Design the upright side wall of a driverless stacker's body, used left and right; 400 a year.

- Datum: x from the fork heel, negative to the rear; z from the floor.
- It stands on a deck at z = 164.6 and carries a top plate at z = 1,300. Through that plate it takes the forward pull of the mast's stays; the truck lifts 1,400 kg, centred 600 mm out on the forks, to 3,000 mm.
- A safety scanner looks out behind x = -375, up to z = 260.
- A battery slides through sideways: x = -445 to -333, z = 743 to 1,185.
- Suspension links are put in through it at x = -450 to -350, z = 372 to 512.
- An outer panel takes six M6 screws, at x = -435 and -338, z = 315, 718 and 1,255. The bulkhead takes two, at x = -300, z = 310 and 650.
- The drive's spring support is welded to the inner face between z = 340 and 735, and lifts with up to 5.1 kN.
- Stay between x = -275 and -500. Damp, chilled air.

Two openings and a corner notch leave a ladder of narrow strips, so I check those first. Beside the battery opening 32 and 40 mm remain. In 6.35 mm plate that is 457 mm², and 5.1 kN gives 11 MPa on average. S235 is enough for the spring.

The mast's pull is not in that sum. It comes in at the top plate and bends the ladder in its own plane, where the narrowest strip is the 24 mm behind the link opening. It must be worked out, with the rated load at full height, before thickness and steel are settled.

The thickness also gives each M6 screw a full diameter of thread, so the panels need no nuts behind them.

The battery opening is 118 × 500 mm, which leaves 3 mm on each side of the battery. The one for the links is 112 × 355 mm, with 12 mm corners. The lower rear corner is cut away to z = 260 for the scanner, so the frame stands on the deck only from x = -375 to -290.

Everything is laser-cut from flat plate and tapped. There are no bends, so one part fits both sides.

The model, in CadQuery:

```python
"""Side frame."""

import cadquery as cq

T_BAND = 3.04
T_FORK = 6.35
T_DECK = 9.53
BODY_TOP = 1300
FRAME_FRONT, FRAME_BACK = -290, -480
DRIVE_WINDOW, BATTERY_WINDOW = ((-456, -344), (345, 700), 12), ((-448, -330), (735, 1235), 4)  # x, z, corner
CASTOR_H = 152
DECK_UNDER = CASTOR_H + T_BAND
DECK_TOP = DECK_UNDER + T_DECK
SLOT_TOP = 260
SLOT_FRONT = -375
SIDE_SCREWS = [(x, z) for x in (-435, -338) for z in (315, 718, 1255)]
PILLAR_SCREWS = [(-300, z) for z in (310, 650)]

frame = (
    cq.Workplane("XZ")
    .polyline([
        (SLOT_FRONT, DECK_TOP),
        (FRAME_FRONT, DECK_TOP),
        (FRAME_FRONT, BODY_TOP),
        (FRAME_BACK, BODY_TOP),
        (FRAME_BACK, SLOT_TOP),
        (SLOT_FRONT, SLOT_TOP),
    ])
    .close()
    .extrude(T_FORK / 2, both=True)
    .edges("|Y")
    .edges(cq.selectors.NearestToPointSelector((SLOT_FRONT, 0, SLOT_TOP)))
    .fillet(10)
)

for (x0, x1), (z0, z1), corner in (DRIVE_WINDOW, BATTERY_WINDOW):
    window = (
        cq.Workplane("XZ", origin=((x0 + x1) / 2, 0, (z0 + z1) / 2))
        .rect(x1 - x0, z1 - z0)
        .extrude(T_FORK, both=True)
        .edges("|Y")
        .fillet(corner)
    )
    frame = frame.cut(window)

screws = (
    cq.Workplane("XZ")
    .pushPoints(SIDE_SCREWS + PILLAR_SCREWS)
    .circle(6 / 2)
    .extrude(T_FORK, both=True)
)
frame = frame.cut(screws)

result = frame
```
